Close the belt drives on the two sides of a welding robot's wrist. One design must serve both sides: 600 a year.

Datum: the tilt axis in the wrist's side face; x forward, z outward, mm.
- The side face is a long oval, with ends of radius 51 about x = 0 and x = −293.
- M4 threads, 10 deep: (45, 0), (−338, 0), and y = ±45 at x = −42, −147 and −252.
- A 0.8 mm gasket lies between.
- Inside: pulleys 26 across and 19 high at x = 0 and at −147 or −252, with a belt between them. Screw heads 4 high reach y = ±36 beside the rear pulley.
- The wrist enters tight corners: nothing beyond z = 30.
- Spatter, and knocks against workpieces.

The cover must take knocks and stay slim. A356, sand-cast with a 4 mm roof, is stiff enough for that and needs only a pattern and a core box.

The shape is symmetrical about its long axis, so the same casting fits left and right.

It is 24 high. Inside, 20 mm plus the gasket's 0.8 leaves about 2 mm over the pulleys. With the gasket its top lies at z = 24.8.

The cavity is 80 wide at the joint, which clears the screw heads at ±36, and narrows upward. The outside slopes in above the rim in the same way. This sheds spatter, lets the pattern draw and keeps bulk away from the workpiece.

The rim is 6 thick under the screws. Eight 8 mm counterbores give the M4 heads flat seats and sink them into the slope. Only the joint face and the holes are machined.

CAD program (build123d, mm):

```python
"""Wrist cover. Its origin is on the tilt axis in the cover's joint face, 0.8 above the brief's datum."""

from collections import namedtuple
from functools import cache
from build123d import *

STOCK = 2.5  # machining allowance
LEAD_IN = 0.5  # chamfer of bores and spigots
PITCH = {3: 0.5, 4: 0.7, 5: 0.8, 6: 1, 8: 1.25, 10: 1.5, 12: 1.75, 16: 2}
CLEAR = {3: 3.4, 4: 4.5, 5: 5.5, 6: 6.6, 8: 9, 10: 11, 16: 18}
SINK = {3: 6.5, 4: 8, 5: 10, 6: 11, 8: 15, 10: 18, 16: 33}
COVER_CENTRES, COVER_R, COVER_HEIGHT, COVER_WALL, COVER_SCREW_R = 293, 51, 24, 4, 45
COVER_SCREW_X = (-252, -147, -42)


def top(z, x=0, y=0):
    return Plane((x, y, z), (1, 0, 0), (0, 0, 1))


def under(z, x=0, y=0):
    return Plane((x, y, z), (1, 0, 0), (0, 0, -1))


def front(x, y=0, z=0):
    return Plane((x, y, z), (0, 1, 0), (1, 0, 0))


def outline(corners, plane=Plane.XY):
    """A polygon through (u, v) or (u, v, radius)."""
    with BuildSketch() as sketch:
        Polygon(*[c[:2] for c in corners], align=None)
        for u, v, *radius in corners:
            if radius:
                fillet(sketch.vertices().sort_by_distance((u, v, 0))[0], radius[0])
    face = sketch.face()
    return plane * (face if face.normal_at().Z > 0 else -face)


def turned(face, corners, mode=Mode.ADD):
    """Revolves (radius, height) corners about the face's normal."""
    revolve(outline(corners, Plane(face.origin, face.x_dir, -face.y_dir)), Axis(face.origin, face.z_dir), mode=mode)


def prism(face, corners, height, taper=0, mode=Mode.ADD):
    extrude(outline(corners, face), height, dir=face.z_dir, taper=taper, mode=mode)


Bore = namedtuple("Bore", "face rounds")  # rounds: (diameter, depth from the face), each smaller and deeper than the last
Holes = namedtuple("Holes", "face spots d depth kind sink", defaults=("drill", None))  # sink: (diameter, height above the face)
Slot = namedtuple("Slot", "face wide long depth")  # about the face's origin, along its y


def passing(face, spots, size, depth, sink=0):
    """Clearance holes from the face that the heads bear on, counterbored so high above it."""
    return Holes(face, spots, CLEAR[size], depth, "drill", (SINK[size], sink) if sink else None)


def drilled(holes):
    """Diameter and depth of the drill that goes first."""
    if holes.kind == "tap":
        return round(holes.d - PITCH[holes.d] + 0.01, 1), holes.depth + 3 * PITCH[holes.d]
    if holes.kind == "plug":
        return holes.d - 1, holes.depth
    return (round(holes.d - (0.17 if holes.d < 13 else 0.5), 1), holes.depth + 1) if holes.kind == "ream" else (holes.d, holes.depth)


PLUG_THREAD = 10  # length of the M10x1 thread in a grease port


def hole_shape(holes):
    d, depth = drilled(holes)
    wide = PLUG_THREAD if holes.kind == "plug" else holes.depth
    corners = [(0, -depth - 0.3 * d), (d / 2, -depth)] + ([(d / 2, -wide), (holes.d / 2, -wide)] if holes.kind != "drill" else [])
    if holes.sink:
        corners += [(holes.d / 2, 0), (holes.sink[0] / 2, 0), (holes.sink[0] / 2, holes.sink[1]), (0, holes.sink[1])]
    else:
        corners += [(holes.d / 2, 1), (0, 1)]
    with BuildPart() as tool:
        turned(Plane.XY, corners)
    return tool.part


def seats(face, spots, height=0):
    return [Location(face) * Pos(u, v, height) for u, v in spots]


def machine(*features):
    """Cuts bores and slots, with their lead-ins, and patterns of holes."""
    for feature in features:
        if isinstance(feature, Bore):
            corners, mouth = [(0, 0)], 0
            for d, depth in feature.rounds:
                corners += [(d / 2 + LEAD_IN, -mouth), (d / 2, -mouth - LEAD_IN), (d / 2, -depth)]
                mouth = depth
            turned(feature.face, corners + [(0, -mouth)], Mode.SUBTRACT)
        elif isinstance(feature, Slot):
            for more, depth, taper in ((0, feature.depth, 0), (2 * LEAD_IN, LEAD_IN, 45)):
                with BuildSketch() as slot:
                    SlotOverall(feature.long + more, feature.wide + more, rotation=90)
                extrude(feature.face * slot.face(), depth, dir=-feature.face.z_dir, taper=taper, mode=Mode.SUBTRACT)
        else:
            tool = hole_shape(feature)
            add([place * tool for place in seats(feature.face, feature.spots)], mode=Mode.SUBTRACT)


def level(face, size=1000):
    """Faces off all that stands above the plane."""
    prism(face, [(-size, -size), (size, -size), (size, size), (-size, size)], 20, mode=Mode.SUBTRACT)


COVER_SPOTS = [(COVER_SCREW_R, 0), (-COVER_CENTRES - COVER_SCREW_R, 0)] + [(x, side * COVER_SCREW_R) for x in COVER_SCREW_X for side in (-1, 1)]
COVER_BOLTS = passing(top(6), COVER_SPOTS, 4, 8, sink=16)


def cover_body(corners):
    """A half section, carried along the cover and turned round both ends."""
    with BuildPart() as body:
        half = outline(corners, front(-COVER_CENTRES))
        extrude([half, mirror(half, Plane.XZ, mode=Mode.PRIVATE).face()], COVER_CENTRES, dir=(1, 0, 0))
        revolve(half, Axis((-COVER_CENTRES, 0, 0), (0, 0, 1)), 180)
        revolve(outline(corners, front(0)), Axis((0, 0, 0), (0, 0, -1)), 180)
    return body.part


@cache
def cover_outside():
    return cover_body([(0, -STOCK), (COVER_R + 0.1, -STOCK), (COVER_R - 0.2, 6, 4), (COVER_R - 10, 12, 6), (COVER_R - 14, COVER_HEIGHT, 9), (0, COVER_HEIGHT)])


@cache
def cover_core():
    return cover_body([(0, -20), (COVER_R - 11, -20), (COVER_R - 11, 4, 3), (COVER_R - 17, COVER_HEIGHT - COVER_WALL, 6), (0, COVER_HEIGHT - COVER_WALL)])


with BuildPart() as cover:
    add(cover_outside())
    add(cover_core(), mode=Mode.SUBTRACT)
    level(under(0))
    machine(COVER_BOLTS)

result = cover.part
```
